A turbine in a pool cleaner loses water past the front of its vanes. I need something that keeps the water on them, yet lets leaves and 8 mm stones by and then returns on its own.

Datum is the turbine axis, y rearward, z up. Vane tips run at radius 31.7 and the two end discs at 36, over a width of 52. At z 0 the chamber is 54 wide and its front wall stands at y −46.5; each wall draws in by 0.4 toward z −30. Water rises between wall and vanes at up to 5 m/s. Your part is held at the bottom, between that wall and a ridge at y −38 that reaches from z −30 to −26; a cover closes the space at z −30. The side walls have seats 4.3 wide, open downward, at y −42.5, z −27.8, ending 28.4 from mid-width. Chlorinated water, sand, 30,000 pieces a year.

A hinged door would need a spring and a pin that sand can jam. A soft lip with a clamped foot is its own spring, so this is one TPU moulding. The TPU must be a polyether grade, because polyester grades hydrolyse in water and crack.

The blade rises from the foot to z 3 and thins from 3 mm at its root to 1.6 mm at its tip, so it bends along its length. At rest the tip stands 4.8 mm off the vanes and 0.5 mm off the end discs, so it doesn't rub. Pushed against the wall it leaves about 12 mm for a stone.

The foot is 8 mm thick and fills the space between wall and ridge. Four pockets, 5 mm deep, core it from the front, because a solid foot would sink and cool slowly next to the thin blade. Ears of 4 mm diameter drop into the side seats and locate it until the cover goes on. The blade is 52.4 mm wide, which covers both discs.

The part in CadQuery (millimetres):

```python
"""Flap."""

import cadquery as cq

RIB = 2.0
DRAFT = 0.7  # degrees
GAP = 0.3  # between pieces that pass each other
NOSE_R = 30  # from the turbine axis down to the cover that closes the space
TRUNNION_R = 2
CHAMBER_FRONT = -46.5
CHAMBER_HALF = 27
TONGUE = 1.4
FLAP_EAR, FLAP_HEEL = (-42.5, -27.8), (-38, -26)
FLAP_BLADE = [(-41.3, -23, 3), (-40.7, -10, 2.3), (-37.2, 3, 1.6)]  # y, z, thickness
FLAP_POCKETS, FLAP_POCKET = 4, (10, 2.8, 5)  # they core its foot
FLOOR_Z = -NOSE_R


def make_flap():
    """A lip with a clamped foot: its own spring holds the water on the vanes, and stones and leaves bend it aside.."""
    wall, heel, root_z = CHAMBER_FRONT + 0.45, FLAP_HEEL[0] - 0.05, FLAP_BLADE[0][1]
    front, rear = [[(y + side * thick / 2, z) for y, z, thick in FLAP_BLADE] for side in (-1, 1)]
    flap = (
        cq.Workplane("YZ")
        .moveTo(*front[0])
        .threePointArc(front[1], front[2])
        .lineTo(*rear[2])
        .threePointArc(rear[1], rear[0])
        .lineTo(heel, FLAP_HEEL[1])
        .lineTo(heel, FLOOR_Z + 0.05)
        .lineTo(FLAP_EAR[0], FLOOR_Z)
        .lineTo(wall, FLOOR_Z + 0.05)
        .lineTo(wall, root_z - GAP)
        .close()
        .extrude(CHAMBER_HALF - 0.8, both=True)
    )
    trunnions = (
        cq.Workplane("YZ")
        .center(*FLAP_EAR)
        .circle(TRUNNION_R)
        .extrude(CHAMBER_HALF + TONGUE - GAP, both=True)
    )
    pockets = (
        cq.Workplane("ZX", origin=(0, wall, FLAP_HEEL[1] - 0.6))
        .rarray(1, FLAP_POCKET[0] + RIB, 1, FLAP_POCKETS)
        .rect(FLAP_POCKET[1], FLAP_POCKET[0])
        .extrude(FLAP_POCKET[2], taper=DRAFT)
    )
    return flap.union(trunnions).cut(pockets)


result = make_flap()
```
